The lever carries a breaker's handle and stretches its main springs. Its datum is the axis of two studs, 4 mm in diameter, which stand 2 mm out from the frame's outer faces. Those faces are 31 mm apart.

- The case leaves 35.4 mm of width.
- The handle sits on a flat 39 mm above the axis, 12 mm long in the direction of swing, held by one central 2.9 mm screw.
- Two 3 mm dowels cross the frame. The spring dowel is 33.5 mm up and 1.5 mm to the load side. The reset dowel is 23.5 mm up and 10.7 mm to the load side.
- Two springs pull the first dowel toward the studs with up to 180 N each.
- The hand pushes with up to 120 N, 63 mm above the axis.
- It must go on after the frame is riveted shut. 200,000 a year.

Since the frame is already closed, the lever has to drop over it. It is a U of 1.5 mm S355, stamped and bent. The legs end in open forks, 4.2 mm wide, that sit on the 4 mm studs. The springs always pull toward the studs, so they hold the forks home and no fastener is needed.

The legs run 0.2 mm outside the frame, and the whole is 34.4 mm wide in the 35.4 mm room. The bridge between them is the handle's seat, with a 3.3 mm screw hole.

The legs widen toward the load side to take the reset dowel. Near the spring dowel they are about 12 mm wide: 120 N x 30 mm on two legs gives about 50 MPa. The dowel holes are 2.96 mm for a press fit. They are reamed in line after bending, so that both dowels stand square.

CAD program (FreeCAD, mm):

```python
"""Lever."""

import math

import FreeCAD as App
import Part
from FreeCAD import Vector

WIDTH = 107
LENGTH = 165
PLAY = 0.2
CLEAR = 3.3
SHEET = 1.5
PIN = 3
AXLE = 4
PRESS = 0.04
LEVER_X = 15.7
SPRING_EYE, RESET_EYE, BRIDGE_Z, BRIDGE_W = -1.5 + 33.5j, -10.7 + 23.5j, 39, 12  # from the lever's pivot, points as y + z j
SKIRT_R = 45


def yz(point):
    return point.real, point.imag


FORK = (AXLE + PLAY) / 2  # the main springs keep the lever's forks on their studs
LEVER = [(-BRIDGE_W / 2, 32.5, 2), (-14.5, 26, 3.5), (-14.5, 21, 3.5), (-5.5, 6, 5), (-5.5, -4, 1.5), (-FORK, -4, 1), (-FORK, FORK, 2.05),
         (FORK, FORK, 2.05), (FORK, -4, 1), (5.5, -4, 1.5), (4.3, 30.5, 2), (BRIDGE_W / 2, 33.5, 2)]


def plate(corners, t, normal):
    """An outline of (point, radius) corners, t thick about its plane."""
    bends = []
    for i, (point, r) in enumerate(corners):
        if not r:
            bends.append((point,))
            continue
        u = (corners[i - 1][0] - point).normalize()
        v = (corners[(i + 1) % len(corners)][0] - point).normalize()
        half = u.getAngle(v) / 2
        reach = r / math.tan(half)
        middle = point + (u + v).normalize() * (r / math.sin(half) - r)
        bends.append((point + u * reach, middle, point + v * reach))
    edges = []
    for i, bend in enumerate(bends):
        edges.append(Part.LineSegment(bends[i - 1][-1], bend[0]).toShape())
        if len(bend) == 3:
            edges.append(Part.Arc(*bend).toShape())
    face = Part.Face(Part.Wire(edges))
    return face.translated(normal * (-t / 2)).extrude(normal * t)


def cross(points, d, length=WIDTH):
    """Holes or journals along x."""
    return [Part.makeCylinder(d / 2, length, Vector(-length / 2, *yz(point)), Vector(1, 0, 0)) for point in points]


# sheet bent to an inner radius of its thickness
x, z = LEVER_X + SHEET, BRIDGE_Z - SHEET
strip = [(-x, -10, 0), (-x, BRIDGE_Z, 2 * SHEET), (x, BRIDGE_Z, 2 * SHEET), (x, -10, 0),
         (LEVER_X, -10, 0), (LEVER_X, z, SHEET), (-LEVER_X, z, SHEET), (-LEVER_X, -10, 0)]
lever = plate([(Vector(a, 0, b), r) for a, b, r in strip], LENGTH, Vector(0, 1, 0))

outline = [(LEVER[0][0], SKIRT_R, 0), *LEVER, (LEVER[-1][0], SKIRT_R, 0)]
lever = lever.common(plate([(Vector(0, a, b), r) for a, b, r in outline], WIDTH, Vector(1, 0, 0)))

for hole in cross([SPRING_EYE, RESET_EYE], PIN - PRESS):
    lever = lever.cut(hole)
lever = lever.cut(Part.makeCylinder(CLEAR / 2, SKIRT_R))

result = lever.removeSplitter()
Part.show(result)
```
